A robot's forearm rolls on a hollow gear unit, through which its cables run. A small motor beside the unit drives the hollow input shaft by belt, and this is the wheel on that shaft.

- Shaft end: 38 mm outside, 32.5 mm inside, 14 mm long, with a flat 1 mm deep along it.
- Belt: HTD, 5 mm pitch, 7 mm wide.
- Motor pulley: 20 teeth, 51.6 mm away, with a rim on one side only; the shaft must turn 1.6 times slower than the motor.
- Torque: 2.8 Nm at peak, in both directions, at up to 3,700 rpm.
- Nothing may reach into the shaft's bore.
- Clean, dry housing; 400 needed yearly.

The ratio asks for 20 × 1.6 = 32 teeth. That settles the main difficulty: between the groove floors and the 38 mm bore only 3.7 mm of metal remains, and the shaft end is only 14 mm long.

So the fixing goes into the toothed part. Two M3 set screws stand in the floors of two grooves, a quarter turn apart. With 32 grooves both fall exactly on a floor and cut no tooth. One bears on the flat, the other on the round. Screws 4 and 3 mm long end about 0.7 mm below the floors, clear of the belt.

At peak the belt pulls only 2.8 Nm / 25.5 mm = 110 N. Aluminium 7075-T6 is enough for this thin ring; it is turned and tapped, and its grooves are milled. The teeth are 10.5 mm wide. A single 55 mm rim, 1 mm thick, guards the side that the motor pulley leaves open.

CAD program (FreeCAD, mm):

```python
"""Roll pulley."""

import math
import FreeCAD as App
import Part
from FreeCAD import Vector

LEAD = 0.5  # lead-in chamfers
BELT_PITCH = 5
GROOVE_DEPTH, GROOVE_R, GROOVE_TIP_R = 2.16, 1.65, 0.5  # HTD 5M pulley groove
Z_AXIS = Vector(0, 0, 1)


def groove_centres(tip):
    """The centres of a pulley groove's floor, and of the round that leads from it into the tooth tip on +y."""
    floor, corner = tip - GROOVE_DEPTH + GROOVE_R, tip - 0.95 * GROOVE_TIP_R
    x = (corner ** 2 + floor ** 2 - (GROOVE_R + GROOVE_TIP_R) ** 2) / (2 * floor)
    return Vector(floor, 0, 0), Vector(x, math.sqrt(corner ** 2 - x ** 2), 0)


def groove(tip):
    floor, corner = groove_centres(tip)
    inward, outward = (floor - corner).normalize(), Vector(corner).normalize()
    middle = (outward + inward).normalize()
    upper = [corner + v * GROOVE_TIP_R for v in (outward, middle, inward)]
    lower = [Vector(p.x, -p.y, 0) for p in upper[::-1]]
    bends = [
        Part.Arc(*upper),
        Part.Arc(upper[-1], Vector(tip - GROOVE_DEPTH, 0, 0), lower[0]),
        Part.Arc(*lower),
        Part.Arc(lower[-1], Vector(tip + 1, 0, 0), upper[0]),
    ]
    return Part.Face(Part.Wire([bend.toShape() for bend in bends]))


PULLEY_RIM = 1
RIM_CHAMFER = 0.3
teeth, bore, width, screw = 32, 38, 10.5, 3
tip_radius = round(teeth * BELT_PITCH / math.tau - 0.57, 2)
length = PULLEY_RIM + width


def pulley_blank():
    """One rim to a pulley; a belt's two pulleys face each other."""
    rim, inside = round(2 * tip_radius + 5) / 2, bore / 2
    contour = [
        (rim - RIM_CHAMFER, 0),
        (rim, RIM_CHAMFER),
        (rim, PULLEY_RIM - RIM_CHAMFER),
        (rim - RIM_CHAMFER, PULLEY_RIM),
        (tip_radius, PULLEY_RIM),
        (tip_radius, length - LEAD),
        (tip_radius - LEAD, length),
        (inside + LEAD, length),
        (inside, length - LEAD),
        (inside, LEAD),
        (inside + LEAD, 0),
    ]
    points = [Vector(r, 0, z) for r, z in contour]
    profile = Part.Face(Part.makePolygon(points + points[:1]))
    return profile.revolve(Vector(0, 0, 0), Z_AXIS, 360)


# HTD 5M grooves, the first on x
first = groove(tip_radius).extrude(Vector(0, 0, width + 1))
first.translate(Vector(0, 0, PULLEY_RIM))
grooves = [first.rotated(Vector(0, 0, 0), Z_AXIS, 360 * k / teeth) for k in range(teeth)]

# Set screws lie in the floors of two grooves, where they cut no tooth.
screw_height = PULLEY_RIM + width / 2
set_screws = [
    Part.makeCylinder(screw / 2, tip_radius - bore / 2 + 2, direction * (bore / 2 - 1) + Vector(0, 0, screw_height), direction)
    for direction in (Vector(1, 0, 0), Vector(0, 1, 0))
]

result = pulley_blank().cut(grooves).cut(set_screws).removeSplitter()
Part.show(result)
```
